- Closes the outside of a camera fork's arm, and the wire groove in one of the two arms.
- Datum: where the camera's long axis crosses the pan axis; distances run back from there.
- Arm: flat outer face 25.5 from the long axis, 26 wide. It starts at a shoulder 57 back, where the fork is waisted to Ø54.7 and the flat is only 20 wide; 5 further forward it has its full width.
- Screws: two M3 threads, 7 to each side, 36 back.
- A round cap, Ø26, sits on the arm about the pan axis and must stay free.
- Nothing may stand outside the camera's Ø60.
- The camera is drawn both ways through a tube with openings 80 x 35, and must not hook on their edges.
- Sewage, knocks and rubbing. 120 a year.

The cover fills the space between a flat arm and a round camera, with a slope at each end. That shape is awkward to mill and simple to print, so it is sintered in PA12, which also slides well on metal edges.

Its back follows the Ø60 cylinder and is 4.5 thick at most. Towards the shoulder it narrows at 19°, as a cone about the long axis, to Ø54.2 and 1.6 mm; towards the pan axis it falls at 18° to 1.5. Along the arm's middle an opening's edge therefore lifts the camera, whichever way it is pulled.

The cone is there for the two corners by the shoulder. A ramp that is flat across would end square there, 13 off the middle and 29.6 from the long axis. That is 2.2 proud of the shoulder, and could catch as the camera is drawn back. The cone starts 0.25 below the shoulder and lifts the camera at the corners as it does in the middle. It would run out to nothing on the flat arm, so its corners are cut off at 6 x 45°, which leaves the edge at least 0.6 thick. The strip of arm that this bares is at most 3 wide, and an opening of 80 x 35 has no edge short enough to drop into it.

The front end is hollowed to Ø26.5 about the pan axis, 0.25 clear of the cap. The two screw heads sit in countersinks 2.5 above the arm, below the curved surface. The underside is flat and closes the wire groove. One shape fits both arms.

The part in CadQuery (millimetres):

```python
"""Arm cover. x points out of the arm and z forward along the camera's long axis; the brief's datum is at z = 140."""

import cadquery as cq

CAMERA_D = 60
THROAT = 83
PAN_Z = 140
ARM_OUT = 25.5
ARM_HALF = 13
ARM_SCREWS = [(7, 104), (-7, 104)]

# its cone rides over the edges of the tube's openings
body = (
    cq.Workplane("XZ")
    .polyline([(0, THROAT), (CAMERA_D / 2 - 3, THROAT), (CAMERA_D / 2, THROAT + 8.7), (CAMERA_D / 2, PAN_Z - 5), (0, PAN_Z - 5)])
    .close()
    .revolve(360, (0, 0, 0), (0, 1, 0))
)
profile = (
    cq.Workplane("XZ")
    .polyline([(ARM_OUT, THROAT), (31, THROAT), (31, 114), (27, 126), (27, PAN_Z), (ARM_OUT, PAN_Z)])
    .close()
    .extrude(ARM_HALF, both=True)
)
# cuts off the corners, where the cone runs out thin
outline = (
    cq.Workplane("YZ", origin=(ARM_OUT, 0, 0))
    .polyline([
        (-ARM_HALF, THROAT + 6.3), (-ARM_HALF + 6, THROAT + 0.3),
        (ARM_HALF - 6, THROAT + 0.3), (ARM_HALF, THROAT + 6.3),
        (ARM_HALF, PAN_Z), (-ARM_HALF, PAN_Z),
    ])
    .close()
    .extrude(31 - ARM_OUT)
)
pan = cq.Workplane("YZ", origin=(20, 0, PAN_Z)).circle(ARM_HALF + 0.25).extrude(11)

# For an ISO 10642 head
heads = cq.Workplane("YZ", origin=(28, 0, 0)).pushPoints(ARM_SCREWS).circle(6.72 / 2).extrude(3)

result = (
    body.intersect(profile)
    .intersect(outline)
    .cut(pan)
    .copyWorkplane(cq.Workplane("YZ", origin=(28, 0, 0)))
    .pushPoints(ARM_SCREWS)
    .cskHole(3.4, 6.72, 90, depth=3)
    .cut(heads)
)
```
